Gears in a small servo run on a fixed hardened pin, 3 mm across (0 to 0.002 under). This part holds one end of the pin in an aluminium housing, and there is one at each end: 6,000 a year. The housing has a 5 mm reamed hole, 2.5 mm deep, with a 0.3 mm lead-in at its mouth. It ends on a shoulder round a 4.5 mm pilot hole, into which the pin runs on. The side load reaches 400 N when the servo stalls. A steel gear turns against the part's free face, which must stand 0.2 mm above the aluminium. Any play between pin and part shows up at the servo's output, yet the pin has to go in by hand. Everything is greased.

A 3 mm pin straight in the aluminium would press with 61 MPa and work its hole open. This collar spreads the 400 N over 5 mm, or 400 / (5 x 2.05) = 39 MPa, and gives the gear a steel face to run on.

It is turned from 42CrMo4. The outside is 5.025 mm, toleranced 0.008 downward only, so it is always tight in the reamed hole. Pressing it in closes the bore by up to 0.008 mm. The bore is therefore made 3.01 mm and ends up as a push fit on the pin.

The length is 2.7 mm: 2.5 down to the shoulder and 0.2 proud. The bore goes right through, to let the pin pass. A 0.15 mm chamfer outside starts the press, and a 0.3 mm one in the free end leads the pin in.

The model, in build123d:

```python
"""Pin seat. Spreads the centre pin's 400 N over the aluminium. Its upper end is the thrust face."""

from build123d import *

LEAD_IN = 0.3
SEAT_D, SEAT_BORE, SEAT_LENGTH = 5, 3.01, 2.7  # pressing a seat in closes its bore by up to 0.008, to a push fit on the pin
BUSH_PRESS = 0.025
BUSH_CHAMFER = 0.15
UP = (Align.CENTER, Align.CENTER, Align.MIN)


def rim(part, z, diameter):
    return part.edges().filter_by(GeomType.CIRCLE).filter_by(lambda e: abs(e.radius - diameter / 2) < 0.001 and abs(e.arc_center.Z - z) < 0.001)


def rod(diameter, z0, z1, places=((0, 0),)):
    with BuildPart() as part:
        with Locations(*[(x, y, z0) for x, y in places]):
            Cylinder(diameter / 2, z1 - z0, align=UP)
    return part.part


with BuildPart() as seat:
    add(rod(SEAT_D + BUSH_PRESS, 0, SEAT_LENGTH))
    add(rod(SEAT_BORE, 0, SEAT_LENGTH), mode=Mode.SUBTRACT)
    chamfer(rim(seat, 0, SEAT_D + BUSH_PRESS), BUSH_CHAMFER)
    chamfer(rim(seat, SEAT_LENGTH, SEAT_BORE), LEAD_IN)

result = seat.part
```
